- Base of a six-legged air-driven motion platform. It lies loose on a bench, and is bolted to it for fast work.
- Carries six universal joints on a radius of 215 mm from the centre, 13° either side of 0°, 120° and 240°.
- Each joint's hub is 24 mm across with two flats 22 apart, facing along the radius, and an M12 thread 11.5 deep in its end. The end lies 24 mm below the crossing of the joint's pins. Tightening puts 35 N m on the hub.
- The legs' feet swing down to 11 mm below the pins, reaching 54 mm round each joint. Nothing on the base, and no tool, may stand in their way.
- Each leg pushes 188 N or pulls 158 N.
- Weight helps it stay put, but 10 kg is the limit.
- Dry room; carried by hand. Two a year.

Weight is wanted low down and only two are made a year, so I have the ring laser-cut from S235 plate and zinc plated. At 470 mm outside, 330 inside and 12.7 thick it weighs about 8.5 kg.

Each hub sinks 3 mm into a milled seat with two flats, which centres it and takes the 35 N m. An M12 countersunk screw comes from below, its head under the surface so that the ring lies flat. Seat and countersink take 3 + 7.45 mm of the thickness; in 10 mm plate they would run into each other.

With the hubs sunk, the feet pass about 10 mm above the ring. So the six hold-down holes, on a radius of 185 mm, are tapped M16 right through and take bolts from under the bench. Rim and bore are chamfered 0.4 mm for the hands that carry it.

The part in build123d (millimetres):

```python
"""Base ring."""

from math import cos, radians, sin
from build123d import *

LEAD_IN = 0.5  # chamfer on the hub seats, and under the hold-down holes
EDGE_BREAK = 0.4  # chamfer on the ring's rim and bore, by which the robot is carried
CLEARANCE = {3: 3.4, 6: 6.6, 8: 9, 12: 13.5}
RING_D = 470
RING_BORE = 330
RING_T = 12.7
JOINT_R = 215  # circle of the universal joints
HOLD_DOWN_R = 185  # a hole inside each joint, to bolt the ring to a bench for fast moves under load
HOLD_DOWN_D = 16  # tapped M16 for bolts that come up through the bench and end flush, since the foot plates swing low over these holes
HOLD_DOWN_MOUTH_D = 19
HOLD_DOWN_SPREAD = 14  # each hole from the middle of its pair
PAIR_ANGLES = (240, 0, 120)
PAIR_SPREAD = 13  # each joint from the middle of its pair; the closer the pair, the better the legs brace the platform
RING_SINK_D = 28.4  # under the ring; sinks an ISO 10642 M12 head 0.75 clear of the table
TOOLING_D = 3
TOOLING_R = 204
TOOLING_SPREAD = 24
YOKE_D = 24
YOKE_FLATS = 22
HUB_SEAT_DEPTH = 3  # each hub sinks into a seat with two flats, which centres and clocks it
HUB_SEAT_PLAY = 0.15
HUB_SEAT_CORNER_R = 2.1
UP = (Align.CENTER, Align.CENTER, Align.MIN)
FLIP = Rot(180, 0, 0)
SIDES = (-1, 1)


def polar(r, angle, z=0):
    return Vector(r * cos(radians(angle)), r * sin(radians(angle)), z)


JOINT_ANGLES = [pair + side * PAIR_SPREAD for pair in PAIR_ANGLES for side in SIDES]


def hub_seat_outline():
    """Takes the hub of a universal joint; its flats face along x."""
    with BuildSketch() as outline:
        Circle((YOKE_D + HUB_SEAT_PLAY) / 2)
        Rectangle(YOKE_FLATS + HUB_SEAT_PLAY, 2 * YOKE_D, mode=Mode.INTERSECT)
        fillet(outline.vertices(), HUB_SEAT_CORNER_R)
    return outline.sketch


RING_SEATS = [Rot(0, 0, angle) * Pos(JOINT_R, 0, 0) for angle in JOINT_ANGLES]
HOLD_DOWN_HOLES = [polar(HOLD_DOWN_R, pair + side * HOLD_DOWN_SPREAD) for pair in PAIR_ANGLES for side in SIDES]
TOOLING_HOLES = [polar(TOOLING_R, pair + side * TOOLING_SPREAD) for pair in PAIR_ANGLES for side in SIDES]

seat = hub_seat_outline()
with BuildPart() as ring:
    Cylinder(RING_D / 2, RING_T, align=UP)
    with BuildSketch(Plane.XY.offset(RING_T)):
        with Locations(*RING_SEATS):
            add(seat)
    extrude(amount=-HUB_SEAT_DEPTH, mode=Mode.SUBTRACT)
    chamfer(ring.faces().sort_by(Axis.Z)[-1].inner_wires().edges(), LEAD_IN)
    Hole(RING_BORE / 2)
    chamfer(ring.edges().sort_by(SortBy.LENGTH)[-4:], EDGE_BREAK)  # rim and bore, on both faces
    with Locations(*[place * FLIP for place in RING_SEATS]):
        CounterSinkHole(CLEARANCE[12] / 2, RING_SINK_D / 2, counter_sink_angle=90)
    with Locations(*[hole + (0, 0, RING_T) for hole in HOLD_DOWN_HOLES]):
        CounterSinkHole(HOLD_DOWN_D / 2, HOLD_DOWN_MOUTH_D / 2, counter_sink_angle=90)  # M16
    with Locations(*[Pos(hole) * FLIP for hole in HOLD_DOWN_HOLES]):
        CounterSinkHole(HOLD_DOWN_D / 2, HOLD_DOWN_D / 2 + LEAD_IN, counter_sink_angle=90)  # leads the bolt in
    with Locations(*TOOLING_HOLES):
        Hole(TOOLING_D / 2)

result = ring.part
```
